Under a drone's fuselage, a cup with two cameras tilts on a cross axis. Design the frame that holds its bearings and its servo. The datum is the middle of the tilt axis.

- Bearings: 3 x 7 x 3 mm, inner faces 22.2 mm to each side.
- The cup is 61 mm across outside and 58.4 inside, its axis 8.5 mm behind, its rim 11.5 mm up. It tilts from 8.5 degrees backward to 90 toward the nose, rim and all.
- Four M2.5 rubber mounts carry the frame, tops 25.6 mm up: 6.5 mm ahead and 23.5 mm behind, 32 mm to each side.
- Servo axis: 17.1 mm behind, 21.5 mm up. It is held by two M2 threads in its end face, 1.5 and 12 mm behind that axis; the face lies 1 mm from the middle, on the gears' side. Its case, 20 x 7 x 16.6 mm, ends 16 mm behind the axis. Its gear lies 18.7 to 21.2 mm from the middle, and the gear's 4 mm screw head reaches 23.1 mm. The gears' mesh must be adjustable.
- The 56 mm fuselage tube passes overhead, underside 26.5 mm up.
- Two 1.2 mm camera leads enter from behind.
- Gear force: 9.7 N. 100 a year.

The bearings sit inside the cup while the mounts stand outside it, so the frame must reach down past a moving rim. Two 3 mm cheeks do that. Each leaves its bearing backward and then climbs behind the pivot, so the rim can swing over it at full tilt.

This shape suits printing in ASA, upside down on the flat tops of its rails, with support under the bearing arms, the cross bars and the servo's wall, which hang clear of the bed. Both bearing seats are then drilled and reamed in one pass to 7.03 mm, which keeps them in line; the bearings are bonded.

Flat 2 mm rails along each side carry the mounts' screws. Two cross bars join them, and both dip in the middle to stay 1.7 mm under the tube. The rear one has a 3 mm hole for the leads. A small wall holds the servo in slots with 0.8 mm of travel each way, which sets the mesh.

The cheek's neck is 7.9 x 3 mm. With 9.7 N at the bearing, some 23 mm away, it sees about 7 MPa.

The servo's wall is 4.4 mm thick. It hangs from the rear bar alone, and the gears push 20 mm to its side: at 2.4 mm, 195 N mm on a section 6.3 mm high would give about 32 MPa, and printed ASA breaks at about 30. At 4.4 mm the wall sees about 10 MPa, and about 16 at the screws' slots, which leave 3.9 mm of its height. The rear bar, 3 mm thick, sees up to about 21 MPa from the same push. The servo takes M2 x 8 screws, and the lead hole lies 8 mm from the middle, clear of their heads.

The model, in CadQuery:

```python
"""Camera yoke. The origin is on the fuselage tube's axis, straight above the cup's axis; x points to the tail, y to the gears' side, z up.
The middle of the tilt axis is at x = -8.5, z = -54.5."""

import math
import cadquery as cq


def four(x, y):
    return [(-x, -y), (x, -y), (x, y), (-x, y)]


CLEAR_M2 = 2.4
CLEAR_M25 = 2.9
WALL = 1.6
BELLY_Z = -42
BARREL_GAP = 1
BARREL_TOP = BELLY_Z - BARREL_GAP
DAMPERS = four(15, 32)
DAMPER_H = 7
DAMPER_Z = BELLY_Z + WALL + 4.5
YOKE_Z, YOKE_T, YOKE_FRONT, RAIL_Y, CHEEK_Y, CHEEK_R = DAMPER_Z + DAMPER_H, 2, -27, 31, 22.2, 5
TILT_X = -8.5
TILT_Z = -54.5
PIVOT_SEAT, PIVOT_BEARING_W = 7.03, 3  # bearing 683, bonded
CHEEK_NECK = (BARREL_TOP - TILT_Z + 0.8, 20.2)  # from the pivot: behind the rim at full tilt, ahead of it at the other end
CAMERA_LEAD_HOLE = 3
CAMERA_LEAD_Y = -8  # clear of the heads of the servo's screws
MODULE = 0.5
TILT_TEETH = 70
SERVO_TEETH = 40
GEAR_DISTANCE, SERVO_Z, SERVO_BACK, SERVO_SCREWS, SERVO_ADJUST = MODULE * (TILT_TEETH + SERVO_TEETH) / 2, -33, 1, (1.5, 12), 0.8
SERVO_X = TILT_X + math.sqrt(GEAR_DISTANCE ** 2 - (SERVO_Z - TILT_Z) ** 2)
SERVO_END = SERVO_X + 16.5 + SERVO_ADJUST
SERVO_WALL = 4.4  # bears the gears' push, 20 mm to its side


def level(z):
    return cq.Workplane("XY", origin=(0, 0, z))


def side(y):
    """The plane of x and z at y; it faces -y."""
    return cq.Workplane("XZ", origin=(0, y, 0))


def across(x):
    """The plane of y and z at x."""
    return cq.Workplane("YZ", origin=(x, 0, 0))


top, bar_low, bar_high, bar_end, (front, back) = YOKE_Z + YOKE_T, SERVO_Z - 3, SERVO_Z + 3.3, CHEEK_Y + 5, CHEEK_NECK
cheek = [(0, -CHEEK_R), (front, 1 - CHEEK_R), (back, 4), (back, 16.5), (back + 5.5, 22), (back + 5.5, top - TILT_Z), (front - 6, top - TILT_Z), (front, 16), (front, CHEEK_R), (0, CHEEK_R)]

rail_x, rail_y = (YOKE_FRONT + SERVO_END + 3) / 2, (CHEEK_Y + RAIL_Y) / 2
part = (
    level(YOKE_Z)
    .pushPoints([(rail_x, -rail_y), (rail_x, rail_y)])
    .rect(SERVO_END + 3 - YOKE_FRONT, RAIL_Y - CHEEK_Y)
    .extrude(YOKE_T)
)
part = part.union(level(YOKE_Z).pushPoints(DAMPERS).circle(7 / 2).extrude(YOKE_T))

for x, low in ((YOKE_FRONT, SERVO_Z), (SERVO_END, bar_low)):
    bar = (
        across(x)
        .polyline([(-bar_end, low), (bar_end, low), (bar_end, top), (CHEEK_Y, top), (CHEEK_Y - 3, bar_high), (3 - CHEEK_Y, bar_high), (-CHEEK_Y, top), (-bar_end, top)])
        .close()
        .extrude(3)
    )
    part = part.union(bar)

for way in (-1, 1):
    part = part.union(
        cq.Workplane("XZ", origin=(TILT_X, way * CHEEK_Y, TILT_Z))
        .circle(CHEEK_R)
        .extrude(-way * PIVOT_BEARING_W)
        .polyline(cheek)
        .close()
        .extrude(-way * PIVOT_BEARING_W)
    )
    # passes the screws of the servo and its gear
    part = part.cut(
        side(way * CHEEK_Y)
        .pushPoints([(SERVO_X, SERVO_Z)])
        .slot2D(2 * SERVO_ADJUST + 5.6, 5.6)
        .extrude(-way * PIVOT_BEARING_W)
    )

part = part.union(
    cq.Workplane("XY", origin=(SERVO_X - 2, SERVO_BACK - SERVO_WALL, bar_low))
    .box(SERVO_END + 1 - (SERVO_X - 2), SERVO_WALL, bar_high - bar_low, centered=False)
)
# the servo slides in these slots to set the gears' mesh
part = part.cut(
    side(SERVO_BACK)
    .pushPoints([(SERVO_X + x, SERVO_Z) for x in SERVO_SCREWS])
    .slot2D(2 * SERVO_ADJUST + CLEAR_M2, CLEAR_M2)
    .extrude(SERVO_WALL)
)
part = part.cut(side(0).pushPoints([(TILT_X, TILT_Z)]).circle(PIVOT_SEAT / 2).extrude(RAIL_Y, both=True))
part = part.cut(level(YOKE_Z).pushPoints(DAMPERS).circle(CLEAR_M25 / 2).extrude(YOKE_T))
part = part.cut(across(SERVO_END).pushPoints([(CAMERA_LEAD_Y, SERVO_Z)]).circle(CAMERA_LEAD_HOLE / 2).extrude(3))

result = part
```
